This bar swings the lower leg in a knee exercise machine. It bolts to the motor-driven flange and carries the calf support and an adjustable footrest. 300 a year.

Distances run down from the knee axis, and forward of it. The bar stands on the patient's right of the leg.

- Flange: 56 mm diameter, face 134 mm from the leg's middle. 15.9 mm pilot, 4 mm high; three M6 threads on a 20 mm radius, one toward the foot; a 5 mm pin 23 mm above the axis, standing out 5 mm.
- Cover on the hub's leg side: two M4 screws, 23 mm in front of and behind the axis.
- Calf support: side face 103 mm from the leg's middle; M5 screws 217 and 263 down, 12 forward.
- Footrest guide: a channel 8.5 mm thick, from 11.3 mm behind to 35.3 mm forward. Its 4 mm locking pin comes from behind and rests 9.3 mm behind the axis line, at every 10 mm from 365 to 525 down.
- End buffer: M4 screw, 594 down, 12 forward.
- Loads: 75 N m about the axis, with 300 N along the bar.
- Hands touch all edges.

The flange and the calf support lie in different planes, so the bar is cranked 23 mm toward the leg, between 52 and 110 mm below the axis. It is laser-cut from 7.94 mm 5052 and bent, which leaves 0.6 mm of play in the footrest's channel. Its 46 mm depth leaves the same play the other way.

If this bar takes the whole load, 75 N m gives a nominal stress of at most 32 MPa in its plane, at a notch. The 300 N, offset 23 mm by the crank, adds about 14 MPa. These 14 MPa arise above the crank; at the notches, which lie below it in line with the 300 N, that force adds only 1 MPa. A notch's round floor can triple the 33 MPa there locally, to about 100 MPa, which is still under the 193 MPa yield of 5052-H32.

The 16 mm hole alone centres the bar. The pin's slot is therefore long toward the axis, 7 x 5.04 mm, so it fixes the angle without fighting the pilot.

Seventeen notches in the rear edge are 4.4 mm wide and 3.7 mm deep with round floors, for the 4 mm pin. They are milled after bending, together with the holes.

Edges and notches get a 0.4 mm milled chamfer before powder coating. The 16 mm hole, the pin's slot and the M4 threads are masked: a coat of about 0.08 mm on each wall takes 0.16 mm, and the pilot has only 0.1 mm of play, the pin 0.04 mm. In the footrest's channel, the coat leaves about 0.44 mm of the 0.6 mm.

CAD program (build123d, mm):

```python
"""Drive shin bar. The origin lies on the knee axis, in the leg's middle: x points to the patient's left, y rearward and z up, so the brief's distances down and forward are negative here."""

import math
from build123d import *

DOWN = (Align.CENTER, Align.CENTER, Align.MAX)
CLEAR = {2: 2.4, 3: 3.4, 4: 4.5, 5: 5.5, 6: 6.6, 8: 9}  # ISO 273 medium
BAR_T = 7.94
EDGE_BREAK = 0.4  # chamfer on the cut edges of pieces that are too long for the tumbler


def polar(radius, angle, about=(0, 0)):
    return about[0] + radius * math.cos(math.radians(angle)), about[1] + radius * math.sin(math.radians(angle))


def spot(at, out):
    """The place of a hole's mouth or a screw's head, with z pointing out of the work."""
    return Plane(origin=at, z_dir=out).location


THIGH_HALF = 135
SHIN_HALF = 103
HUB_GAP = 1
HUB_HALF = THIGH_HALF - HUB_GAP - BAR_T  # inner face of a shin bar's hub
HUB_R, BAR_W, BAR_BLEND = 35, 46, 40
BAR_MID, BAR_BACK = HUB_R - BAR_W / 2, BAR_W - HUB_R  # a bar's front edge is tangent to its hub
SHIN_L = 594
CRANK_FROM, CRANK_TO, CRANK_R = 52, 110, 16
CAP_SCREWS = [(-23, 0), (23, 0)]
BUSH_D = 14
CALF_SCREWS = (217, 263)
FOOT_TRAVEL = 160
NOTCH_PITCH = 10
NOTCH_W = 4.4
PAWL_D = 4
PAWL_AT = (525, -9.3)
NOTCHES, NOTCH_FLOOR = range(PAWL_AT[0] - FOOT_TRAVEL, PAWL_AT[0] + 1, NOTCH_PITCH), PAWL_AT[1] + PAWL_D / 2
EAR_TOP = 492
FOOT_STOP, FOOT_STOP_DEPTH = (EAR_TOP - FOOT_TRAVEL - PAWL_D / 2, -4), 4.5  # a pin in the bar on the leg's other side (side = 1), not in this one
PILOT_D = 16
FLANGE_SCREWS = [polar(20, a) for a in (30, 150, 270)]
DOWEL_D, DOWEL_R, DOWEL_ANGLE = 5, 23, 90  # the flange's pin, which sets the bar's angle
DOWEL_AT = polar(DOWEL_R, DOWEL_ANGLE)
DOWEL_SLOT, DOWEL_SLOT_L = DOWEL_D + 0.04, DOWEL_D + 2  # radial, in the bar, which the pilot alone centres


def bends(path):
    """For each rounded corner (x, y, radius) of an open path: where its arc starts and ends, the ways in and out, and its turn in degrees."""
    out = []
    for before, corner, after in zip(path, path[1:], path[2:]):
        at = Vector(*corner[:2])
        way_in, way_out = (at - Vector(*before[:2])).normalized(), (Vector(*after[:2]) - at).normalized()
        turn = math.atan2(way_in.cross(way_out).Z, way_in.dot(way_out))
        reach = corner[2] * math.tan(abs(turn) / 2)
        out.append((at - way_in * reach, at + way_out * reach, way_in, way_out, math.degrees(turn)))
    return out


def run(path, left=0.0):
    """Draws the path, or its parallel, and gives its two ends."""
    corners = bends(path)
    aside = lambda way: Vector(-way.Y, way.X) * left
    first = here = Vector(*path[0][:2]) + aside(corners[0][2])
    for start, end, way_in, way_out, _ in corners:
        if (start + aside(way_in) - here).length > 1e-6:
            Line(here, start + aside(way_in))
        if (end - start).length > 1e-6:
            TangentArc(start + aside(way_in), end + aside(way_out), tangent=way_in)
        here = end + aside(way_out)
    last = Vector(*path[-1][:2]) + aside(corners[-1][3])
    Line(here, last)
    return first, last


def band(path, thickness):
    """The section of a sheet or strap whose middle follows the path."""
    with BuildSketch() as section:
        with BuildLine():
            for ends in zip(run(path, thickness / 2), run(path, -thickness / 2)):
                Line(*ends)
        make_face()
    return section.sketch


def bore(diameter, depth):
    Cylinder(diameter / 2, depth, align=DOWN, mode=Mode.SUBTRACT)


def on_shin(points):
    """From (along, in front) to a sketch on the shin frame's YZ plane."""
    return [(-front, -along, *rest) for along, front, *rest in points]


def bar_outline(length):
    """A hub and a bar along +x whose upper edge is tangent to it."""
    blend = (math.sqrt((HUB_R + BAR_BLEND) ** 2 - (BAR_BACK + BAR_BLEND) ** 2), -BAR_BACK - BAR_BLEND)
    with BuildSketch() as bar:
        with BuildLine():
            hub = CenterArc((0, 0), HUB_R, 90, 270 + math.degrees(math.atan2(blend[1], blend[0])))
            RadiusArc(hub @ 1, (blend[0], -BAR_BACK), BAR_BLEND)
            Line((blend[0], -BAR_BACK), (length, -BAR_BACK))
            CenterArc((length, BAR_MID), BAR_W / 2, -90, 180)
            Line((length, HUB_R), (0, HUB_R))
        make_face()
    return bar.sketch


ALONG_SHIN = Plane(origin=(0, 0, 0), x_dir=(0, 0, -1), z_dir=(-1, 0, 0))  # x along the bar, y in front of it
FOOT_STOP_SPOT = spot((SHIN_HALF, *on_shin([FOOT_STOP])[0]), (-1, 0, 0))


def crank_path(side):
    hub, leg = side * (HUB_HALF + BAR_T / 2), side * (SHIN_HALF + BAR_T / 2)
    return [(hub, HUB_R), (hub, -CRANK_FROM, CRANK_R), (leg, -CRANK_TO, CRANK_R), (leg, -SHIN_L - BAR_W / 2)]


def shin_bar_holes(side):
    """(place on the bar's inner face, diameter) of each hole."""
    hub = [((0, 0), BUSH_D)] if side > 0 else [((0, 0), PILOT_D), *[(at, CLEAR[6]) for at in FLANGE_SCREWS]]
    hub += [(at, 4) for at in CAP_SCREWS]
    leg = [*[((-BAR_MID, -along), CLEAR[5]) for along in CALF_SCREWS], ((-BAR_MID, -SHIN_L), 4)]
    return [((side * half, *at), size) for half, holes in ((HUB_HALF, hub), (SHIN_HALF, leg)) for at, size in holes]


def notch():
    """A notch for the pawl through a shin bar's rear edge, chamfered at its mouth and at both faces."""
    with BuildPart() as cut:
        with BuildSketch(ALONG_SHIN):
            with Locations((0, NOTCH_FLOOR - NOTCH_W)):
                SlotOverall(2 * NOTCH_W, NOTCH_W, rotation=90)
            with Locations((0, -BAR_BACK)):
                Trapezoid(NOTCH_W + 4 * EDGE_BREAK, 2 * EDGE_BREAK, 45)
        extrude(amount=BAR_T / 2)
        with BuildSketch(ALONG_SHIN.offset(BAR_T / 2)):
            with Locations((0, NOTCH_FLOOR - NOTCH_W)):
                SlotOverall(2 * (NOTCH_W + EDGE_BREAK), NOTCH_W + 2 * EDGE_BREAK, rotation=90)
        extrude(amount=-EDGE_BREAK, taper=45)
        mirror(about=Plane.YZ)
    return cut.part


side = -1
machined = True

with BuildPart() as bar:
    extrude(Plane.XZ * band(crank_path(side), BAR_T), amount=2 * HUB_R, both=True)
    extrude(ALONG_SHIN * bar_outline(SHIN_L), amount=THIGH_HALF, both=True, mode=Mode.INTERSECT)
    if machined:
        cut_faces = bar.faces().filter_by(lambda face: abs(face.normal_at().X) < 0.5)
        chamfer([edge for edge in bar.edges() if sum(edge in face.edges() for face in cut_faces) == 1], EDGE_BREAK)
        with Locations([(side * (SHIN_HALF + BAR_T / 2), 0, -along) for along in NOTCHES]):
            add(notch(), mode=Mode.SUBTRACT)
        for at, size in shin_bar_holes(side):
            with Locations(spot(at, (-side, 0, 0))):
                bore(size, BAR_T)
        if side > 0:
            with Locations(FOOT_STOP_SPOT):
                bore(PAWL_D, FOOT_STOP_DEPTH)
        else:
            with BuildSketch(Plane.YZ):
                with Locations(DOWEL_AT):
                    SlotOverall(DOWEL_SLOT_L, DOWEL_SLOT, rotation=DOWEL_ANGLE)
            extrude(amount=-THIGH_HALF, mode=Mode.SUBTRACT)

result = bar.part
```
